In a two-jaw gripper this lever turns the stroke of a central rod into an equal stroke of a jaw at right angles to it. From its fixed 3 mm pivot pin, the rod's 3 mm pin lies 12 mm to the side and the jaw's 3 mm pin 12 mm ahead. Both pins move in straight lines, from 6 mm one side of that middle position to 7 mm the other. The rod's pin brings up to 180 N. Across its thickness the lever has 2.9 mm between its neighbours, and the jaw comes down over it from the front at assembly. It works in grease, a few hundred grips a shift. Two go in each gripper, so 600 a year.

Pins that run straight while a lever swings need slots. At 7 mm of stroke a pin is √(12² + 7²) = 13.9 mm from the pivot, so each slot lets its pin's centre run from 11.9 to at least 14.0 mm. Equal arms and straight slots keep both strokes equal at every angle. The jaw's slot is open at the end, a fork, so the jaw's pin drops in from the front.

The fork's prongs decide the steel. Fully open, about 210 N presses on one prong 2 mm beyond the slot's root; on a section of 1.84 x 2.4 mm that is roughly 310 MPa, with a sliding pin besides. Hence O1, hardened to 56 HRC.

It is milled soft with stock on the faces and in the pivot hole, then hardened and ground to 2.4 thick and 3.03 bore. A 3.2 mm radius fills the corner between the arms.

CAD program (OpenSCAD, mm):

```openscad
// Rocker.

$fn = 96;

PIN_SLIP = 3.03;
PIN_WAY = 3.12;  // slots in which a 3 mm pin runs
ROCKER_ARM = 12;
ROCKER_W = 6.8;
ROCKER_T = 2.4;
ROCKER_R = 3.2;
ROCKER_REACH = 13.9;
FORK_L = 15.2;
FORK_R = 0.8;
SLOT_SPARE = 0.1;

// A slot along x, centred, with its length between the centres of its ends.
module slot(length, width) {
    hull()
        for (x = [-length / 2, length / 2])
            translate([x, 0]) circle(d = width);
}

// The arm and the fork, with the inner corner between them rounded.
module body() {
    offset(r = -ROCKER_R) offset(delta = ROCKER_R) {
        translate([-ROCKER_REACH / 2, 0]) slot(ROCKER_REACH, ROCKER_W);
        translate([-ROCKER_W / 2, 0]) square([ROCKER_W, FORK_L]);
    }
}

module outline() {
    difference() {
        // Round the tips of the fork.
        offset(r = FORK_R) offset(delta = -FORK_R)
            difference() {
                body();
                translate([-(ROCKER_ARM + ROCKER_REACH) / 2, 0])
                    slot(ROCKER_REACH - ROCKER_ARM + 2 * SLOT_SPARE, PIN_WAY);
                translate([0, FORK_L]) rotate(90)
                    slot(2 * (FORK_L - ROCKER_ARM + SLOT_SPARE), PIN_WAY);
            }
        circle(d = PIN_SLIP);
    }
}

linear_extrude(height = ROCKER_T) outline();
```
